- Job: one of eight uprights that carry a satellite's electronics decks above its battery.
- Below: an 8 mm shelf with a 9 mm clearance hole, lying on a 19 mm flange tapped M8 right through. The upright clamps the shelf to the flange.
- Above: a 6 mm deck with a 9 mm hole, its underside 300 mm above the shelf. The next upright's M8 stud comes down through it and reaches 14 mm below the deck.
- Load: about 100 kg stands on the eight. Launch gives 7 g along them. Across, 2.5 g acts, and a support at the top of the stack takes half of it.
- Room: 40 mm diameter round its axis.
- Inboard: battery cells. Their bare M6 terminal studs start 68 mm from the upright's axis and end 258 mm above the shelf.
- It must be tightened by hand tools in a crowded bay, and then stands in dry nitrogen.
- 32 a year.

The side load sets the strength. Each column takes about 150 N across, which over half its length makes 23 N m at the ends. Inside its chamfer the shoulder is 19 mm across; on a 9 mm hole it needs about 7.9 kN of clamping before its edge lifts. With the 0.86 kN axial load, that puts about 290 MPa of tension in the stud's 6.2 mm relief. At a friction of 0.15 the clamping takes about 15 N m of tightening, of which 6.5 N m twists the relief and adds about 140 MPa of shear. Together they make about 380 MPa. 7075-T6 yields near 500 MPa, so stud and column can be one piece.

I turn both ends on bright 20 mm bar, which leaves the long middle uncut. The M8 stud is 20 mm long: 8 mm for the shelf and 12 mm in the flange. Its relief gives the threading tool room to run out. The top is tapped 18 mm deep, so the next stud can't bottom. A 5 mm cross hole, 40 mm below the top, takes a tommy bar where a spanner has no room to swing. Pulled at one end, 15 N m bends the bar to about 1200 MPa, so it must be of hardened steel. It sweeps level with the tips of the cells' terminal studs and could short them: cap the studs first, and let the bar stick out on the outboard side only.

CAD program (FreeCAD, mm):

```python
"""Battery column."""

import FreeCAD as App
import Part
from FreeCAD import Vector

STUD, RELIEF_D, RELIEF_W, TOMMY_D, TOMMY_Z = 8, 6.2, 3, 5, 40
COLUMN_D = 20
COLUMNS = {"battery": (300, 20)}  # length, stud
PITCH = {8: 1.25}
X = Vector(1, 0, 0)
Z = Vector(0, 0, 1)


def drilled(d, depth):
    """Diameter and depth of the drill that opens the hole."""
    return d - PITCH[d], depth + 2.5 * PITCH[d]


def turned(profile):
    """A round piece from the corners (r, z) of its half section."""
    points = [Vector(r, 0, z) for r, z in profile]
    face = Part.Face(Part.makePolygon(points + points[:1]))
    return face.revolve(Vector(0, 0, 0), Z, 360)


def eased(r, z0, z1, low=0.5, high=0.5):
    """Corners of a round face from z0 up to z1 with lead-ins at its ends."""
    return [*([(r - low, z0)] if low else []), (r, z0 + low), (r, z1 - high), *([(r - high, z1)] if high else [])]


def post_holes(d, length):
    depth = 18
    pilot, deep = drilled(STUD, depth)
    tapped = turned([
        (0, length + 1),
        (STUD / 2, length + 1),
        (STUD / 2, length - depth),
        (pilot / 2, length - depth),
        (pilot / 2, length - deep),
        (0, length - deep - 0.3 * pilot),
    ])
    tommy = Part.makeCylinder(TOMMY_D / 2, d + 2, Vector(-d / 2 - 1, 0, length - TOMMY_Z), X)
    return [tapped, tommy]


def post(d, length, stud):
    """A stand-off with a stud below, a tapped hole above and a hole for a tommy bar."""
    piece = turned([
        (0, -stud),
        *eased(STUD / 2, -stud, -RELIEF_W, 1, 0),
        (RELIEF_D / 2, -RELIEF_W),
        (RELIEF_D / 2, 0),
        *eased(d / 2, 0, length),
        (0, length),
    ])
    for hole in post_holes(d, length):
        piece = piece.cut(hole)
    return piece


result = post(COLUMN_D, *COLUMNS["battery"])
Part.show(result)
```
